Two drawers hang between a pair of upright walls that keep them clear of a wardrobe's door hinges. Design the wall; one piece must serve left and right. Heights are from its base, y from mid-depth, front negative.

1. The shelf below is drilled for 4 by 50 mm screws at y ±144 and dowels at ±112.
2. A cover lies on top at 299 mm, with bolts for 15 mm cams at y ±144 and dowels at ±112.
3. Runners 45 mm high are centred at 58 and 206 mm. Each has screws of 3.5 by 14 mm at y −168, 0 and 168, and its front end is at y −205.
4. Each runner carries 105 N, whose centre moves from y −9 to −459.
5. Nothing but the runners may project on the drawer side. The front edge shows.
6. 1,200 a year.

With a drawer right out, each runner puts 105 × 0.459 = 48 N·m on the wall. Across the 336 mm between its outer screws that is about 140 N per screw, or 180 N with its share of the weight, sideways on the thread. I use 18 mm MDF and drill 2.5 mm pilots 13 mm deep, so the far face stays whole.

The board is 408 mm deep and its holes are symmetrical about mid-depth. Turned round, the left wall becomes the right one. A 1 mm band covers whichever edge faces forward.

Below, two screws and two dowels fix it to the shelf. Above, cams pull the cover down. Their pockets are on the same face as the runners, so the router drills that face in one set-up, and the cams sit flush with it. They lie 34 mm from the top, about 29 mm above the upper runner.

The part in CadQuery (millimetres):

```python
"""Tall spacer. Here z runs from the floor, so the wall's base is at z = 584."""

import cadquery as cq

T = 18
BAND_T = 1                      # ABS edge band on each edge that shows; the board is cut short by so much
CUBBY_Z = 584
CAM_D, CAM_DEPTH, CAM_EDGE, BORE_D = 15, 13.5, 34, 8
DOWEL_D = 8
END_DEPTH = 21
SYSTEM_EDGE = 37
INNER_ROWS = (144, 112)         # fastener and dowel, each way from half depth
SCREW_L = 50
PILOT_D = 2.8
SMALL_PILOT = 2.5
SMALL_DEPTH = 13
DRAWER_PITCH = 148
GAP = 3
RUNNER_Z, RUNNER_YS = 55, (-168, 0, 168)            # above a front's lower edge; screws
SPACER_L = 2 * (RUNNER_YS[-1] + SYSTEM_EDGE)


def cover_z(drawers):
    return CUBBY_Z + drawers * DRAWER_PITCH + GAP + T


def runner_zs(drawers):
    return [CUBBY_Z + GAP + k * DRAWER_PITCH + RUNNER_Z for k in range(drawers)]


drawers = 2

top_z = cover_z(drawers) - T
fasteners, dowels = [[(0, -row), (0, row)] for row in INNER_ROWS]
cams = [(y, top_z - CAM_EDGE) for _, y in fasteners]
runner_screws = [(y, z) for y in RUNNER_YS for z in runner_zs(drawers)]

bottom = cq.Workplane("XY", origin=(0, 0, CUBBY_Z))
top = cq.Workplane("XY", origin=(0, 0, top_z))
side = cq.Workplane("YZ", origin=(T / 2, 0, 0))

result = (
    bottom.box(T, SPACER_L - 2 * BAND_T, top_z - CUBBY_Z, centered=(True, True, False))
    # screw end
    .copyWorkplane(bottom)
    .pushPoints(fasteners).circle(PILOT_D / 2).cutBlind(SCREW_L - T + 1)
    .copyWorkplane(bottom)
    .pushPoints(dowels).circle(DOWEL_D / 2).cutBlind(END_DEPTH)
    # cam end
    .copyWorkplane(side)
    .pushPoints(cams).circle(CAM_D / 2).cutBlind(-CAM_DEPTH)
    .copyWorkplane(top)
    .pushPoints(fasteners).circle(BORE_D / 2).cutBlind(-CAM_EDGE)
    .copyWorkplane(top)
    .pushPoints(dowels).circle(DOWEL_D / 2).cutBlind(-END_DEPTH)
    # runner screws
    .copyWorkplane(side)
    .pushPoints(runner_screws).circle(SMALL_PILOT / 2).cutBlind(-SMALL_DEPTH)
)
```
